Fingers must be kept off two M4 meter terminals on top of a transformer's case, to IP20, wired or not; 10,000 a year. From the middle of a slot in the case's top face, with y to the rear, the terminals stand at x = ±15 mm, y = −2.5 mm, with screw heads about 7 mm high, or 10 mm over the thickest wire, between moulded cheeks 18.1 mm across and 6 mm high, and wires or lugs with sleeves up to 7.5 mm leave to the rear. The slot, 6.7 mm along x and 10.3 mm across, opens between two ribs that end 9.65 mm below the face, 3.3 mm either side of the middle. The next unit is 28 mm above the face, and a bare hand must fit and remove the part with 10 to 50 N.

The 28 mm gap has to hold the part's height plus the lift that frees it. Humps 14.5 mm high and arms 12 mm long need 26.5 mm.

Two humps with 1.5 mm walls fit over the cheeks, which locate them. Wires leave through exits 13.6 × 8.2 mm in the rear wall, under hoods that reach 2.5 mm further out to keep a finger away from the metal.

The arms are 10 mm wide and 1.3 mm thick at the root. Each bends about 0.7 mm over 10 mm, a strain of 1.5 × 1.3 × 0.7 / 100 = 1.4%, which polycarbonate stands repeatedly. The barbs' backs slope at 55 degrees to the pull, so a hand can draw them out, by my estimate at about 40 N. The part is moulded with its parting at the rim, and two slides free the barbs.

The model, in CadQuery:

```python
"""Terminal cover."""

from math import radians, tan
import cadquery as cq

RIB_DRAFT = 0.5
PLAY = 0.15
TERMINAL_PITCH = 30
HUMP_L, HUMP_W, HUMP_H, HUMP_TAPER, HUMP_R = 21.5, 20, 14.5, 5, 0.5
VALLEY_W, VALLEY_H = 11, 2.5
COVER_WALL = 1.5
EXIT_W, EXIT_H, HOOD_L = 13.6, 8.2, 2.5
ARM_X, ARM_T, ARM_W, ARM_L, CATCH_DEPTH, BARB, BARB_BACK = 3.2, 1.3, 10, 12, 9.5, 0.6, 55


def at_terminals(y):
    """A sketch with a place for each terminal."""
    return cq.Sketch().push([(-TERMINAL_PITCH / 2, y), (TERMINAL_PITCH / 2, y)])


def cover_outside():
    """Two tapered humps with a valley between, before they are hollowed."""
    floor_w = VALLEY_W - 2 * (HUMP_H - VALLEY_H) * tan(radians(HUMP_TAPER))
    valley = (
        cq.Workplane("XZ")
        .polyline([
            (-floor_w / 2, VALLEY_H), (floor_w / 2, VALLEY_H),
            (VALLEY_W / 2, HUMP_H), (-VALLEY_W / 2, HUMP_H),
        ])
        .close()
        .extrude(HUMP_W, both=True)
    )
    humps = (
        cq.Workplane("XY")
        .rect(TERMINAL_PITCH + HUMP_L, HUMP_W)
        .extrude(HUMP_H, taper=HUMP_TAPER)
        .cut(valley)
        .edges("not <Z")
        .fillet(HUMP_R)
    )
    # Hoods over the rear exits keep a finger off the terminals, wired or not
    hood_w = HUMP_W / 2 + HOOD_L
    hoods = (
        cq.Workplane("XY")
        .placeSketch(
            at_terminals(hood_w / 2)
            .rect(EXIT_W + 2 * COVER_WALL, hood_w)
            .reset()
            .vertices()
            .fillet(HUMP_R)
        )
        .extrude(EXIT_H + COVER_WALL, taper=HUMP_TAPER)
    )
    return humps.union(hoods)


# The arm's barb slopes behind, so that a hand pulls it off
crest = (ARM_X + PLAY + BARB, -CATCH_DEPTH - (PLAY + BARB) / tan(radians(BARB_BACK)))
tip_w = ARM_W - 2 * ARM_L * tan(radians(RIB_DRAFT))
arm_sides = (
    cq.Workplane("YZ")
    .polyline([(-ARM_W / 2, 0), (ARM_W / 2, 0), (tip_w / 2, -ARM_L), (-tip_w / 2, -ARM_L)])
    .close()
    .extrude(2 * ARM_X, both=True)
)
arm = (
    cq.Workplane("XZ")
    .polyline([
        (ARM_X, 0), (ARM_X - ARM_T, 0), (ARM_X - ARM_T + PLAY, -ARM_L), (ARM_X - PLAY, -ARM_L),
        crest, (ARM_X, -CATCH_DEPTH),
    ])
    .close()
    .extrude(ARM_W / 2, both=True)
    .intersect(arm_sides)
)

cavities = (
    cq.Workplane("XY")
    .placeSketch(
        at_terminals(0)
        .rect(HUMP_L - 2 * COVER_WALL, HUMP_W - 2 * COVER_WALL)
        .reset()
        .vertices()
        .fillet(HUMP_R)
    )
    .extrude(HUMP_H - COVER_WALL, taper=HUMP_TAPER)
)
# Exits for the meter's wires in the rear wall
exits = (
    cq.Workplane("XZ")
    .placeSketch(at_terminals(EXIT_H / 2).trapezoid(EXIT_W, EXIT_H, 90 - HUMP_TAPER))
    .extrude(-HUMP_W)
)
cover = (
    cover_outside()
    .cut(cavities)
    .cut(exits)
    .union(arm)
    .union(arm.rotate((0, 0, 0), (0, 0, 1), 180))
)

result = cover
```
